Eight steel snap domes sit on a keypad's circuit board, and each must stay over its contacts through years of pressing. This layer does that and nothing else.

The domes are 10 mm across and 0.6 mm high, and spread slightly as they snap. From the keypad's centre, in mm, they are at x 22.7, 39 and 55.3 in two rows, y 19.5 and 0, and at x 26.5 and 51.5 in a third row, y -19.5.

The layer is glued between the board and a 0.35 mm spacer that carries the cover film. Both are 152 x 70 mm with 2.5 mm corners, and the spacer is open over each whole row of domes. The film's underside should lie about 0.5 mm above the board. Its embossed keys rise 0.3 mm more and should just meet the pip on each dome, which reaches 0.8 mm, so that they neither rattle nor press. A window pane of 71 x 45 mm with 2 mm corners sits in all three at (-27,-0.5). Annual need: 300.

Film height fixes the thickness: 0.5 mm less the 0.35 mm spacer leaves 0.15 mm. That is enough to catch a dome's rim, and far below its 0.6 mm crown, so the dome can snap through freely. The glue counts in the 0.15 mm: 0.1 mm of film with 0.05 mm of adhesive under it. The glue above belongs to the spacer and counts in its 0.35 mm.

I use polyester film. It keeps its size and takes adhesive on both faces. It is laser cut from sheet, which places all the holes in one pass.

Each hole is 10.4 mm, which leaves 0.2 mm all round. The dome has room to spread as it flattens but can't wander off its contacts. Between neighbouring holes in the closest rows 5.9 mm of film remains for the glue to the board. The outline follows the board and spacer, so the stack can be lined up by its edges. The window opening is 72 x 46 mm, 0.5 mm clear of the pane on each side.

The part in build123d (millimetres):

```python
"""Dome locator. Keeps each dome over its contacts."""

from build123d import *

KEYPAD, KEYPAD_R, KEYPAD_PLAY = (152, 70), 2.5, 0.4
WINDOW_AT = (-27, -0.5)
WINDOW_R = 2
KEY_X = 39
KEY_PITCH = 16.3
KEY_ROW = 19.5
WIDE_KEY_PITCH = 25
ROUND_KEYS = [(KEY_X + k * KEY_PITCH, y) for y in (KEY_ROW, 0) for k in (-1, 0, 1)]
WIDE_KEYS = [(KEY_X + k * WIDE_KEY_PITCH / 2, -KEY_ROW) for k in (-1, 1)]
LOCATOR_T = 0.15
DOME_D = 10
PANE = (71, 45)
PANE_PLAY = 1
CUT = Mode.SUBTRACT


def keypad_layer():
    """The outline that key board, locator and spacer share, open for the pane."""
    with BuildSketch() as layer:
        RectangleRounded(*KEYPAD, KEYPAD_R)
        with Locations(WINDOW_AT):
            RectangleRounded(PANE[0] + PANE_PLAY, PANE[1] + PANE_PLAY, WINDOW_R, mode=CUT)
    return layer.sketch


with BuildPart() as locator:
    extrude(keypad_layer(), LOCATOR_T)
    with Locations(ROUND_KEYS + WIDE_KEYS):
        Hole((DOME_D + KEYPAD_PLAY) / 2)

result = locator.part
```
